Please design the stationary contact for one pole of a 160 A, 415 V breaker. It sits on a silvered copper strap 18 mm wide, centred 7 mm from the strap's end.

The moving contact measures 5 mm across the strap and 7 mm along it. When closed, its face lies 1.5 mm above the strap and presses with about 19 N. Play in the mechanism can put it 0.8 mm off to either side.

A steel arc runner 1.2 mm thick lies on the strap around the contact. Its slot is 8.4 mm wide, and its closed end is 4.2 mm from the contact's centre, toward the strap's end. The moving contact must not land on it.

The pair carries 168 A continuously, must not weld in normal switching, and has to interrupt faults of up to 35 kA, with an arc on its face. Three go into each breaker, so 600,000 a year.

Silver carries the current with little loss, and tin oxide in it hinders welding. The two do not alloy into a useful contact by melting, so the tip is pressed from powder and sintered. Whether this grade erodes too fast at 35 kA has to be tested; tungsten-silver is the fallback.

A plain block suits pressing: 8 x 8 x 1.5 mm, with its corners rounded to 0.5 mm.

The moving contact is 5 mm wide, so 8 mm leaves 1.5 mm on each side. With 0.8 mm of play it still lands wholly on silver. Along the strap the margin is 0.5 mm at each end.

The same 8 mm leaves 0.2 mm to the runner's slot, a gap the arc's foot crosses easily. The thickness fills the 1.5 mm up to the moving contact and stands 0.3 mm above the runner, so the runner is not touched while the tip is new.

The flat underside gives nearly 64 mm² for brazing: 168/64 = 2.6 A/mm². But braze wets tin oxide poorly, and a block of one powder would have it right down to the underside, so the joint could fail and let the tip come off. The lowest 0.2 mm is therefore fine silver, pressed and sintered with the rest. The whole stays 1.5 mm thick, with 1.3 mm of silver-tin oxide above the layer. The tip must be brazed with the fine silver down, as the other way up the moving contact would meet fine silver, which welds more easily.

The part in CadQuery (millimetres):

```python
"""Fixed tip."""

import cadquery as cq

TIP_T = 1.5  # the lowest 0.2 is fine silver, for brazing

result = cq.Workplane("XY").box(8, 8, TIP_T).edges("|Z").fillet(0.5)
```
